When a crew hauls an underwater vehicle by its tether, a wire rope takes the pull to a point under the stern end of the deck. Design that point.
- It hangs from the underside of an 8 mm aluminium deck, on the centre line, and may not stick out past the deck's stern edge. The deck is anodised, and wired to the vehicle's zinc anodes.
- A bought stainless toggle hooks on with a 6 mm pin. Its jaw is 11 mm wide and 12.5 mm deep from the pin's centre, and it has to swing freely.
- The pull is 600 N, aft and about 25 degrees downward. The rope also leans about 10 degrees to port, from the toggle's far pin, 24 mm from the lug's pin.
- The deck's top must stay flush here.
- It stays in the sea for long spells, with the pin rubbing in its hole.
- One on each of 60 vehicles a year.

A rubbing pin would soon wear through any coating, so the lug is bare 316, like the toggle. Steel on aluminium would eat the deck in the sea, but for the deck's anodising and its zinc anodes. It is a piece of flat bar, 28 x 10 x 25 high, sawn, drilled and tapped. Its 10 mm thickness leaves 0.5 a side in the jaw.

The pin hole is 6.6, placed 8 from the stern face and 7.5 from the bottom. That puts the corner 11 from the pin, inside the jaw's 12.5, so the toggle swings past it. The 4.2 of steel below the hole shears at about 7 MPa.

Two M5 threads in the top take countersunk screws through the deck. The pull tries to tip the lug about its stern edge with 11.5 N m, which puts about 480 N on the forward screw, or 34 MPa. The lean to port adds about 100 N sideways, 28 below the deck. That tips the lug about its port edge, only 5 from the screws, with 2.8 N m, and puts up to 280 N more on each. The forward screw then carries up to 760 N, or 54 MPa, where even A4-50 screws yield at 210.

CAD program (FreeCAD, mm):

```python
"""Bridle lug, about the middle of the block: x forward, y to port, z up. Its top, at z = 12.5, lies against the deck; its stern face, at x = -14, is level with the deck's stern edge."""

import math
import FreeCAD as App
import Part
from FreeCAD import Vector

DOWN = Vector(0, 0, -1)
STARBOARD = Vector(0, -1, 0)
PITCH = {3: 0.5, 4: 0.7, 5: 0.8, 6: 1, 8: 1.25}  # ISO 261 coarse
BRIDLE_LUG = (28, 10, 25)
BRIDLE_PIN = (-6, -5)
BRIDLE_SCREWS = (-6, 7)
PIN_HOLE = 6.6


def tan(degrees):
    return math.tan(math.radians(degrees))


def hole(at, along, d, depth, countersink=0):
    """A drilled hole; depth is that of its full diameter."""
    r, sink = d / 2, countersink / 2
    point = Part.makeCone(r, 0, r / tan(59), at + along * depth, along)
    tool = Part.makeCylinder(r, depth, at, along).fuse(point)
    if sink:
        tool = tool.fuse(Part.makeCone(sink, r, sink - r, at, along))
    return tool


def tapped(at, along, m, depth):
    pitch = PITCH[m]
    drilled = hole(at, along, round(m - pitch + 0.01, 1), depth + 2 * pitch)
    return drilled.fuse(Part.makeCylinder(m / 2, depth, at, along))


BRIDLE_LUG_HOLES = [*(tapped(Vector(x, 0, BRIDLE_LUG[2] / 2), DOWN, 5, 9.5) for x in BRIDLE_SCREWS),
                    hole(Vector(BRIDLE_PIN[0], BRIDLE_LUG[1] / 2, BRIDLE_PIN[1]), STARBOARD, PIN_HOLE, BRIDLE_LUG[1] + 1, countersink=PIN_HOLE + 1)]
size = BRIDLE_LUG
holes = BRIDLE_LUG_HOLES

part = Part.makeBox(*size, Vector(*size) * -0.5)
for tool in holes:
    part = part.cut(tool)

result = part.removeSplitter()
Part.show(result)
```
